The trainer's readout and keys sit behind a window in its curved housing, facing the patient. Design that window; 2,400 a year.

The opening is 136.4 x 72.4 mm with corners of about 12 mm radius, cut across the joint between two shells with 2.5 mm walls. Its ends lean by 2 degrees, so that its length falls from 136.4 mm at the joint to 133.9 mm at the long sides. Three ledges inside each shell can carry an edge that lies under the wall; 41 mm from the joint they leave about 2 mm for it. Take the opening's centre as datum, x along its length toward the patient.

Behind it hangs a circuit board, 104 x 56 mm, its front face 16 mm below the datum. It has four 3.2 mm holes at 92 x 44 mm. A lit display, 22 x 50 mm, is centred at x -22. Five key caps, 7.5 mm across, stand at (12, -18), (12, 0), (12, 18), (32, -9) and (32, 9) and take 3.5 N each. An infrared remote must work through the window. It is wiped with disinfectant and gets knocked in transport.

Digits and infrared must pass through the same skin, and vans are rough, so the panel is moulded in smoked polycarbonate. The display shows only when lit, and the board behind stays dark.

Its outside follows the housing's curve and lies flush, with 0.2 mm of gap round the edge. The window is 2.3 mm thick. A flange reaches nearly 5 mm beyond the opening under the shells' walls, with 0.15 mm of play, and rests on their ledges. Closing the shells traps the panel, so no screw shows.

Four posts, 7 mm across at their ends, reach back to the board. Their pilot holes are 2.6 mm and 8.5 mm deep, for 2.9 mm tapping screws, with a small lead-in. The board thus hangs on the panel, and keys and holes stay in line whatever the shells do. The key holes are about 8.2 mm across and narrow slightly toward the outside, which leaves the caps free to move.

Polycarbonate can craze under some disinfectants, so the buyer's own is to be tested on it.

The part in build123d (millimetres):

```python
"""Display panel. A smoked window, flush with the housing, with a flange between the shells and their ledges, and posts for the display board."""

import functools
import math
from build123d import *

LEAD_IN = 1
WALL, DRAFT = 2.5, 1
GREEN = [(20, -186), (120, -180), (188, -160), (224, -140), (251, -110), (259, -85), (254, -61), (236, -33), (207, -3), (171, 23), (133, 42), (80, 61),
         (20, 73), (-40, 75), (-100, 62), (-139, 43), (-166, 17), (-179, -13), (-178, -46), (-166, -82), (-152, -107), (-122, -142), (-70, -172)]
GREEN_HALF = 61
GREEN_CROWN = [(0, 0), (0.6, 12), (2.2, 24), (5.5, 35), (11, 45), (18.5, 52.8), (27, 58), (36.5, GREEN_HALF)]  # in from the outline, out from the seam
CONSOLE_AT, CONSOLE_SLOPE, CONSOLE, CONSOLE_R, CONSOLE_FLANGE = (85, 59.5), 15.5, (136, 72), 12, 5
DISPLAY_Z = -16
DISPLAY_SCREWS = (92, 44)
KEYS = [(12, -18), (12, 0), (12, 18), (32, -9), (32, 9)]
KEY_CAP_D = 7.5
DISPLAY_POST, DISPLAY_PILOT, DISPLAY_PILOT_DEEP = 7, 2.6, 8.5  # 2.4 and 0.9 x the screw, for polycarbonate
BOARD_HOLE = 3.2


def sin(degrees):
    return math.sin(math.radians(degrees))


def cos(degrees):
    return math.cos(math.radians(degrees))


def tan(degrees):
    return math.tan(math.radians(degrees))


def frame(origin, x_dir, z_dir):
    return Plane(origin, x_dir, z_dir).location


CONSOLE_PLACE = frame((*CONSOLE_AT, 0), (cos(CONSOLE_SLOPE), -sin(CONSOLE_SLOPE), 0), (sin(CONSOLE_SLOPE), cos(CONSOLE_SLOPE), 0))


def grid(apart):
    return [(x * apart[0] / 2, y * apart[1] / 2) for x in (-1, 1) for y in (-1, 1)]


def headings(corners, closed):
    """The directions in which a run of corners (x, y, radius) reaches and leaves each of them."""
    points = [Vector(x, y) for x, y, _ in corners]
    legs = [(b - a).normalized() for a, b in zip(points, points[1:] + points[:1])]
    return list(zip(legs[-1:] + legs[:-1], legs) if closed else zip(legs[:1] + legs[:-1], legs[:-1] + legs[-2:-1]))


def shifted(corners, by, closed=True):
    """The same run, moved to its left: inward, if it goes round anticlockwise."""
    moved = []
    for (x, y, r), (a, b) in zip(corners, headings(corners, closed)):
        step = (a + b) * (by / (1 + a.dot(b)))
        moved.append((x - step.Y, y + step.X, r and r - by * math.copysign(1, a.cross(b).Z)))
    return moved


def bends(corners, closed=True):
    """Start, middle, end and angle of the arc at each corner."""
    arcs = []
    for (x, y, r), (a, b) in zip(corners, headings(corners, closed)):
        turn, at = math.degrees(math.atan2(a.cross(b).Z, a.dot(b))), Vector(x, y)
        reach = r * tan(abs(turn) / 2)
        middle = at + (b - a).normalized() * (r / cos(turn / 2) - r) if r else at
        arcs.append((at - a * reach, middle, at + b * reach, turn))
    return arcs


def outline(corners, inset=0, z=0):
    """The closed wire through rounded corners."""
    arcs, edges = bends(shifted(corners, inset)), []
    for (start, middle, end, _), following in zip(arcs, arcs[1:] + arcs[:1]):
        if (end - start).length > 1e-6:
            edges.append(Edge.make_three_point_arc(start, middle, end))
        if (following[0] - end).length > 1e-6:
            edges.append(Edge.make_line(end, following[0]))
    return Pos(0, 0, z) * Wire(edges)


def oblong(length, width, r, at=(0, 0)):
    return [(at[0] + x * length / 2, at[1] + y * width / 2, r) for x, y in ((-1, -1), (1, -1), (1, 1), (-1, 1))]


def prism(corners, z0, z1):
    return Solid.extrude(Face(outline(corners, z=z0)), (0, 0, z1 - z0))


def turned(profile):
    """A solid about z, from corners (radius, z)."""
    return Solid.revolve(Face(Wire.make_polygon([(r, 0, z) for r, z in profile])), 360, Axis.Z)


def peg(d, z0, z1, draft=0, at=(0, 0)):
    """A round boss or core pin, d across at z0, that narrows toward z1."""
    return Pos(*at) * turned([(0, z0), (d / 2, z0), (d / 2 - abs(z1 - z0) * tan(draft), z1), (0, z1)])


def green_section(inset, z):
    """The green outline, that far in."""
    curve = Edge.make_spline([Vector(*p) for p in GREEN], periodic=True)
    marks = [k / 48 for k in range(48)]
    points = [curve.position_at(t) + Vector(0, 0, 1).cross(curve.tangent_at(t)) * inset + Vector(0, 0, z) for t in marks]
    return Wire([Edge.make_spline(points, periodic=True, parameters=[*marks, 1])])


@functools.cache
def green_body(inset=0, past=0):
    """The left half of the green housing as a solid, that far inside its skin; past: how far it runs on beyond the seam."""
    crown = shifted([(d, z, 0) for d, z in GREEN_CROWN], -inset, False)
    rows = [(crown[0][0] - past * tan(DRAFT), -past), *[(d, z) for d, z, _ in crown[1:-1]], (crown[-1][0], GREEN_HALF - inset)]
    return Solid.make_loft([green_section(d, z) for d, z in rows])


def console_window(grow, depth=30, past=0):
    """A prism square to the display panel, through its outline; with past, the left half, run on that far beyond the seam."""
    (length, width), lean = CONSOLE, CONSOLE[1] / 2 * tan(2)
    left = [(-length / 2 - past * tan(2), past, 0), (lean - length / 2, -width / 2, CONSOLE_R), (length / 2 - lean, -width / 2, CONSOLE_R), (length / 2 + past * tan(2), past, 0)]
    right = [] if past else [(-x, -y, r) for x, y, r in left[1:3]]
    return prism(shifted(left + right, -grow), -depth, 10)


@functools.cache
def console_skin(inset):
    """Both halves of the green housing round the display panel, in the panel's frame."""
    with BuildPart() as skin:
        add(green_body(inset))
        add(CONSOLE_PLACE * prism(oblong(CONSOLE[0] + 40, CONSOLE[1] + 24, 0), -45, 10), mode=Mode.INTERSECT)
        mirror(about=Plane.XY)
    return CONSOLE_PLACE.inverse() * skin.part


def console_outside():
    return (console_skin(0) & console_window(0, 40)) + (console_skin(WALL + 0.15) & console_window(CONSOLE_FLANGE, 40))


with BuildPart() as room:
    add(console_skin(WALL - 0.2) & console_window(-WALL, 42))
    add(console_skin(WALL + 2))
    add([peg(DISPLAY_POST, DISPLAY_Z, 5, -1, at) for at in grid(DISPLAY_SCREWS)], mode=Mode.SUBTRACT)
with BuildPart() as panel:
    add(console_outside())
    add(room.part, mode=Mode.SUBTRACT)
    add([peg(DISPLAY_PILOT, DISPLAY_Z, DISPLAY_Z + DISPLAY_PILOT_DEEP, 0.5, at) for at in grid(DISPLAY_SCREWS)], mode=Mode.SUBTRACT)
    add([peg(BOARD_HOLE, DISPLAY_Z, DISPLAY_Z + LEAD_IN, 20, at) for at in grid(DISPLAY_SCREWS)], mode=Mode.SUBTRACT)
    add([peg(KEY_CAP_D + 0.9, -8, 2, 1, at) for at in KEYS], mode=Mode.SUBTRACT)

result = panel.part
```
